Design the fixed case of a strain wave gear for a robot's wrist joint. Datum: the upper face of the ledge in the joint's housing; heights run up from it.

- Ledge: 4 mm thick, bore 51 mm, with the output bearing below. Six M3 screws come up through both on a 60 circle, at 18°, 75°, 135°, 195°, 255° and 315°, and reach 7.3. A 4 mm pin at 180° on that circle stands up 3.
- Toothed ring: 60 outside, from 17.5 to 24. Twelve M3 × 12 screws on a 54 circle, every 30° from 0°, hold it from above.
- Inside turns a flexing cup, 43 across, from -4 up to the ring.
- Motor: its 60 mm pilot enters from 32.5 down to 27.5. Four M3 screws on a 65.5 circle at 50°, 135°, 225° and 315° reach 7.5 below 32.5.
- Ring and motor within 0.015 mm of the ledge's bore.
- Torque 70 N m peak. The housing is 72 wide inside. 3,000 a year.

Toothed ring and motor both need a 60 mm seat, so one bore serves both, from 17.5 mm to the top face. Cut in one pass and fine-bored true to the 51 mm pilot, it keeps gear and cam on one axis. The part is turned from 6061-T6 tube.

Below the ring the bore narrows to 46 mm. That clears the cup by 1.5 mm all round and leaves a shoulder for the ring's twelve screws. The pilot stops 0.5 mm short of the bearing, so the case sits on the ledge alone.

The outside is 71 mm, which leaves 5.5 mm of wall for the motor's M3 threads. At 70 N m each of the six ledge screws sees 70 / (6 × 0.030) = 389 N. The pin's hole is 4.2 mm wide: it sets the angle and leaves the centring to the pilot.

The model, in CadQuery:

```python
"""Wrist gear case. The ledge's upper face, from which the brief counts heights, is at z = 21 here."""

import math
import cadquery as cq

PITCH = {2: 0.4, 2.5: 0.45, 3: 0.5, 4: 0.7, 5: 0.8, 6: 1, 8: 1.25, 16: 2}
DOWEL_L = 10
DOWEL_CLEAR = 4.2
LEAD = 0.5  # lead-in chamfer


class Bolts:
    def __init__(self, m, length, count, circle, start=0, odd=0):  # odd: the first hole stands so many degrees aside, and clocks the piece
        self.m, self.length, self.count = m, length, count
        self.circle, self.start, self.odd = circle, start, odd


SEAL_W = 4
SEAL_SHOULDER = 1
WAVE_H = 1.5
BRAKE_RECESS = 2


class Drive:
    """The sizes of one size of joint. z runs up along its axis, and angles count from x."""

    def __init__(self, cross, ledge, ledge_bore, case, gear, spline_w, teeth, cup, front, rear,
                 stack, stack_lift, bearing_bolts, spline_bolts, tie_bolts):
        self.ledge_bore, self.case, self.gear = ledge_bore, case, gear
        self.spline_w, self.teeth = spline_w, teeth
        self.bearing_bolts, self.spline_bolts, self.tie_bolts = bearing_bolts, spline_bolts, tie_bolts
        self.z_bearing = 1 + SEAL_W
        self.z_cup = self.z_bearing + cross[2]
        self.z_case = self.z_cup + ledge
        self.z_spline = self.z_cup + cup
        self.z_gear = self.z_spline + spline_w
        self.z_carrier = self.z_gear + spline_bolts.m + 0.5
        self.z_case_top = self.z_carrier + 5
        self.z_seal = self.z_gear + 1 + SEAL_W
        self.z_front = self.z_seal + SEAL_SHOULDER
        self.z_web = self.z_front + front[2]
        self.z_stack = self.z_web + stack_lift
        self.z_stack_top = self.z_stack + stack
        self.z_rear = self.z_stack_top + 3
        self.z_brake = self.z_rear + rear[2] + WAVE_H + 1.5
        self.z_rim = self.z_brake + BRAKE_RECESS


WRIST = Drive(
    cross=(10, 70, 12), ledge=4, ledge_bore=51, case=71,
    gear=60, spline_w=6.5, teeth=43.2, cup=21.5,
    front=(30, 42, 7), rear=(17, 26, 5),
    stack=10, stack_lift=5,
    bearing_bolts=Bolts(3, 20, 6, 60, 15, 3), spline_bolts=Bolts(3, 12, 12, 54),
    tie_bolts=Bolts(3, 40, 4, 65.5, 45, 5))


def polar(r, angle):
    return r * math.cos(math.radians(angle)), r * math.sin(math.radians(angle))


def angles(bolts):
    return [bolts.start + 360 * k / bolts.count + bolts.odd * (k == 0) for k in range(bolts.count)]


def spots(bolts):
    """The holes of a bolt circle."""
    return [polar(bolts.circle / 2, a) for a in angles(bolts)]


def thread_depth(m, engaged):
    return math.ceil(2 * (engaged + 1.5 * PITCH[m])) / 2


def drill_depth(m, engaged):
    return thread_depth(m, engaged) + 2 * PITCH[m]


def cut_bores(body, places, z, down, d, depth):
    """Blind holes in the face at z, which looks up or down."""
    bores = (cq.Workplane("XY", origin=(0, 0, z))
             .pushPoints(places).circle(d / 2).extrude(depth if down else -depth))
    return body.cut(bores)


def cut_threads(body, places, z, down, m, engaged):
    """Blind tapped holes for screws that reach so far in."""
    body = cut_bores(body, places, z, down, m, thread_depth(m, engaged))
    return cut_bores(body, places, z, down, m - PITCH[m], drill_depth(m, engaged))


def gear_case_body(s):
    """One bore centres the circular spline and the motor; it is fine-bored true to the pilot."""
    bore, z_pilot = math.ceil(s.teeth + 2), s.z_cup + 0.5
    pilot = (cq.Workplane("XY", origin=(0, 0, z_pilot))
             .circle(s.ledge_bore / 2).extrude(s.z_case - z_pilot)
             .edges("<Z").chamfer(LEAD))
    return (cq.Workplane("XY", origin=(0, 0, s.z_case))
            .circle(s.case / 2).extrude(s.z_case_top - s.z_case)
            .edges("<Z").chamfer(LEAD)
            .union(pilot)
            .faces(">Z").workplane(origin=(0, 0, s.z_case_top))
            .cboreHole(bore, s.gear, s.z_case_top - s.z_spline)
            .faces(">Z").edges(cq.selectors.RadiusNthSelector(0)).chamfer(LEAD))


def gear_case_threads(s):
    """Each bolt circle, its face, whether that looks down, and how far the screws reach in."""
    return ((s.bearing_bolts, s.z_case, True, bearing_screw_seat(s) + s.bearing_bolts.length - s.z_case),
            (s.spline_bolts, s.z_spline, False, s.spline_bolts.length - s.spline_w),
            (s.tie_bolts, s.z_case_top, False, s.tie_bolts.length - s.z_rim + s.z_case_top))


def bearing_screw_seat(s):
    return s.z_bearing + 1.1 * s.bearing_bolts.m


s = WRIST

part = gear_case_body(s)
for bolts, z, down, engaged in gear_case_threads(s):
    part = cut_threads(part, spots(bolts), z, down, bolts.m, engaged)
part = cut_bores(part, [(-s.bearing_bolts.circle / 2, 0)], s.z_case, True, DOWEL_CLEAR, DOWEL_L / 2)

result = part
```
